This is the upper body of a wireless phone charger. It carries a sloping charging plate above a round cup. The datum is the centre of its foot; X points to the high side.

- The cup's wall arrives at radius 38.0 and widens 0.06 mm per mm of height; continue that line.
- A steel ring, 74 mm across and 1 mm thick, lies between the cup's rim and the foot.
- Four bosses under the foot, on radius 24 at 45 degrees, have 2.3 mm pilot holes.
- Two plugs below, within radius 17.9, are connected by hand through this part.
- The plate's underside slopes 39 degrees and crosses the axis at height 44.
- The plate has two springy ears with 3.8 mm holes, centred at X -4.8, height 32.4. Their outer faces are 35.9 either side of the middle. They must hold without tools.
- Load: a 2.5 N phone. A 10 W coil under the plate warms the part.
- 5,000 a year.

The part is a tapered cup cut off at a slope, with a floor to screw down and catches for the plate. Moulding gives all of this in one piece. PC-ABS stands the coil's warmth better than ABS.

The wall is 2 mm, and the taper the cup asks for serves as draft. The mould parts along the slanted rim. The floor has four 3.3 mm screw holes and a 36 mm opening, which just clears the plugs.

Each ear snaps over a low cone that stands about 0.45 mm out of a pad on the inner wall. The cone is 2.8 mm across at its tip, so it enters the 3.8 mm hole easily. The catches would be undercuts for the core. A window in the floor below each one lets a blade of the mould rise and form its underside, so no moving slide is needed inside. The wall is not 2 mm there: with the pad it is 3.7 mm thick at each catch, which may leave a sink mark outside, and behind each window it thins to about 1.1 mm at the foot.

CAD program (build123d, mm):

```python
"""Charger shell."""

from math import cos, radians, sin, tan
from build123d import *

LEAN = 0.06  # every shell tapers by this much a millimetre of height
THIN_WALL = 2.0  # wall and floor
DRAFT = 1.0  # on cast and moulded walls that would be straight
FINE_DRAFT = 0.5  # on the catches' pads and windows
SMALL_D = 71
CHARGER_CUP_H = 41
RING_T = 1
CHARGER_SHELL_Z = CHARGER_CUP_H + RING_T
CHARGER_SHELL_R = SMALL_D / 2 + LEAN * CHARGER_SHELL_Z
CHARGER_SCREW_R = 24
FACE_SLOPE = 39
FACE_H = 44
EAR_AT = -11
EAR_DEPTH = 6
EAR_Y = 35.9
EAR_HOLE_D = 3.8
EAR_CATCH = 0.4
STUD_PAD_W = 5.2
STUD_WINDOW = 5
FINGER_HOLE_D = 36
CUT, KEEP = Mode.SUBTRACT, Mode.INTERSECT
STANDING = (Align.CENTER, Align.CENTER, Align.MIN)


def slope(degrees):
    return tan(radians(degrees))


def turn(*corners, mode=Mode.ADD):
    """Revolves the outline (r, z) about Z; a third number rounds that corner."""
    with BuildSketch(Plane.XZ) as outline:
        Polygon(*[c[:2] for c in corners], align=None)
        for r, z, radius in [c for c in corners if len(c) == 3]:
            fillet(outline.vertices().sort_by_distance((r, z))[0], radius)
    revolve(outline.sketch, Axis.Z, mode=mode)


def peg(d, z0, z1, draft=0.0, mode=Mode.ADD):
    """A round boss or hole, d across at z0, that widens by the draft toward z1."""
    r0, r1 = d / 2, d / 2 + abs(z1 - z0) * slope(draft)
    with Locations((0, 0, min(z0, z1))):
        if draft:
            Cone(*((r0, r1) if z1 > z0 else (r1, r0)), abs(z1 - z0), align=STANDING, mode=mode)
        else:
            Cylinder(r0, abs(z1 - z0), align=STANDING, mode=mode)


def slab(x0, x1, y0, y1, z0, z1, draft=0.0, corner=0.0):
    """A block with these sides at z0, which narrows by the draft toward z1."""
    with BuildPart() as block:
        with BuildSketch(Plane.XY.offset(z0)) as plan:
            with Locations(((x0 + x1) / 2, (y0 + y1) / 2)):
                Rectangle(x1 - x0, y1 - y0)
            if corner:
                fillet(plan.vertices(), corner)
        extrude(amount=z1 - z0, taper=draft)
    return block.part


FACE_PLANE = Plane((0, 0, FACE_H), x_dir=(cos(radians(FACE_SLOPE)), 0, sin(radians(FACE_SLOPE))), z_dir=(-sin(radians(FACE_SLOPE)), 0, cos(radians(FACE_SLOPE))))
STUD_AT = FACE_PLANE.from_local_coords((EAR_AT, 0, -EAR_DEPTH))


def stud_window():
    """The room under a stud, open through the floor, from which the mould forms its catch."""
    back = EAR_Y + 0.05 + STUD_AT.Z * slope(FINE_DRAFT)
    return slab(STUD_AT.X - STUD_PAD_W / 2, STUD_AT.X + STUD_PAD_W / 2, back - STUD_WINDOW, back, 0, STUD_AT.Z, FINE_DRAFT)


top = 2 * FACE_H
with BuildPart() as shell:
    turn((0, 0), (CHARGER_SHELL_R, 0, 0.8), (CHARGER_SHELL_R + LEAN * top, top), (CHARGER_SHELL_R - THIN_WALL + LEAN * top, top),
         (CHARGER_SHELL_R - THIN_WALL + LEAN * THIN_WALL, THIN_WALL, 1), (0, THIN_WALL))
    split(bisect_by=FACE_PLANE, keep=Keep.BOTTOM)
    with PolarLocations(CHARGER_SCREW_R, 4, 45):
        peg(3.3, 0, THIN_WALL, DRAFT, CUT)
    peg(FINGER_HOLE_D, 0, THIN_WALL, DRAFT, CUT)
    # Two studs that the ears of the face snap over
    with BuildPart(mode=Mode.PRIVATE) as stud:
        add(slab(STUD_AT.X - STUD_PAD_W / 2, STUD_AT.X + STUD_PAD_W / 2, EAR_Y + 0.05 - STUD_AT.Z * slope(FINE_DRAFT), EAR_Y + 4, 0, STUD_AT.Z + EAR_HOLE_D / 2 + 0.5, FINE_DRAFT))
        turn((0, 1), (CHARGER_SHELL_R - 1, 1), (CHARGER_SHELL_R - 1 + LEAN * top, top), (0, top), mode=KEEP)
    add([stud.part, mirror(stud.part, Plane.XZ, Mode.PRIVATE)])
    add([stud_window(), mirror(stud_window(), Plane.XZ, Mode.PRIVATE)], mode=CUT)
    for side in (1, -1):
        with Locations(Plane((STUD_AT.X, side * (EAR_Y - EAR_CATCH), STUD_AT.Z), z_dir=(0, side, 0))):
            peg(EAR_HOLE_D - 1, 0, EAR_CATCH + 0.15, 47)

result = shell.part
```
